Inside a robot's wrist, a toothed belt drives the input shaft of a strain-wave gear. Please design the pulley on that shaft. The belt is HTD 5M, 8 mm wide, and comes from a 20-tooth pulley with flanges on both sides. The ratio must be 1:1.

The shaft is 7.97 mm, with a 2 × 2 × 6 mm key that stands 0.8 mm proud. The pulley slides on and is locked with retaining compound. Measured from the shaft's shoulder, the key runs from 1 to 7 mm and a circlip groove begins at 8.6 mm. The belt's middle lies at 4.3 mm. A fixed cap ends just 0.5 mm behind the shoulder.

It turns at up to 5,120 rpm in both directions. The hardest case is the motor's brake closing, which puts 1.15 N m on the pulley. The space is dry and closed. We make 1,200 robots a year with one each.

A 1:1 ratio means 20 teeth, which for HTD 5M gives an outside diameter of 20 × 5 ÷ π − 1.14 = 30.7 mm. The pulley is 8.6 mm long, filling the space from shoulder to circlip, and the 8 mm belt has 0.3 mm to spare on each side. The 8 mm bore leaves 0.03 mm of play on the shaft, which the retaining compound fills, so that the pulley doesn't rock on its key.

It has no flanges. The driving pulley already guides the belt on both sides, and a flange toward the cap would have only 0.5 mm of room.

Braking puts 1.15 N m ÷ 4 mm = 290 N on the key. Over its straight 4 mm and 0.8 mm of height that is 90 MPa, reversing with every change of direction, so I use C45 steel. The blank is turned from bar, the tooth grooves are milled and the keyway is broached right through. Blackening protects it without building up on the teeth.

The part in FreeCAD (millimetres):

```python
"""A5 gear pulley."""

import math
import FreeCAD as App
import Part
from FreeCAD import Vector

O = Vector(0, 0, 0)
Z = Vector(0, 0, 1)
EDGE = 0.3  # chamfer on turned edges


class KEY:  # DIN 6885 A; depths in widths
    width = 2
    hub = 0.5


def spaced(count, start=0.0):
    return tuple(start + 360 * k / count for k in range(count))


class BELT:  # HTD 5M
    pitch = 5
    under_pitch = 1.14
    groove = 3.3
    depth = 2.1
    tip = 0.48
    wrist_teeth = 20


WRIST_PULLEY_D = round(BELT.wrist_teeth * BELT.pitch / math.pi - BELT.under_pitch, 1)


class GEAR_PULLEY:
    outside = (WRIST_PULLEY_D, 8.6)
    inside = (8, 8.6)
    teeth = (0, 8.6)
    key = KEY.width


def polar(r, angle):
    return r * math.cos(math.radians(angle)), r * math.sin(math.radians(angle))


def turned(sizes, edge=EDGE):
    """Turns the outside and bores the inside, with chamfered edges."""
    d, length = sizes.outside
    outer, inner = d / 2, sizes.inside[0] / 2
    points = [
        Vector(inner + edge, 0, 0),
        Vector(outer - edge, 0, 0),
        Vector(outer, 0, edge),
        Vector(outer, 0, length - edge),
        Vector(outer - edge, 0, length),
        Vector(inner + edge, 0, length),
        Vector(inner, 0, length - edge),
        Vector(inner, 0, edge),
    ]
    section = Part.Face(Part.makePolygon(points + points[:1]))
    return section.revolve(O, Z, 360)


def keyway(bore, start, end, width=KEY.width):
    """The slot for a key in a hub, toward x."""
    reach = bore / 2 + width * KEY.hub
    return Part.makeBox(reach, width, end - start, Vector(0, -width / 2, start))


def groove_centres(d):
    """Of the HTD groove on x in a pulley d across: the centres of its two tip radii, and of its root between them."""
    r = d / 2 - BELT.depth + BELT.groove / 2
    spread = 2 * math.degrees(math.asin((BELT.groove / 2 + BELT.tip) / 2 / r))
    return [Vector(*polar(r, k * spread), 0) for k in (1, 0, -1)]


def tip_points(tip, root):
    """The start, middle and end of a tip radius, from the root radius outward."""
    inward = (root - tip).normalize()
    outward = Vector(tip).normalize()
    middle = (inward + outward).normalize()
    return [tip + way * BELT.tip for way in (inward, middle, outward)]


def belt_groove(d):
    upper, root, lower = groove_centres(d)
    upper_start, upper_middle, upper_end = tip_points(upper, root)
    lower_start, lower_middle, lower_end = tip_points(lower, root)
    bottom = root - Vector(BELT.groove / 2, 0, 0)
    edges = [
        Part.Arc(lower_start, bottom, upper_start).toShape(),
        Part.Arc(upper_start, upper_middle, upper_end).toShape(),
        Part.LineSegment(upper_end, upper * 1.2).toShape(),
        Part.LineSegment(upper * 1.2, lower * 1.2).toShape(),
        Part.LineSegment(lower * 1.2, lower_end).toShape(),
        Part.Arc(lower_end, lower_middle, lower_start).toShape(),
    ]
    return Part.Face(Part.Wire(edges))


sizes = GEAR_PULLEY
teeth = BELT.wrist_teeth

groove = belt_groove(sizes.outside[0]).translated(Vector(0, 0, sizes.teeth[0]))
groove = groove.extrude(Vector(0, 0, sizes.teeth[1] - sizes.teeth[0]))

wheel = turned(sizes)
wheel = wheel.cut([groove.rotated(O, Z, a) for a in spaced(teeth)])
wheel = wheel.cut(keyway(sizes.inside[0], 0, sizes.outside[1], sizes.key))

result = wheel
Part.show(result)
```
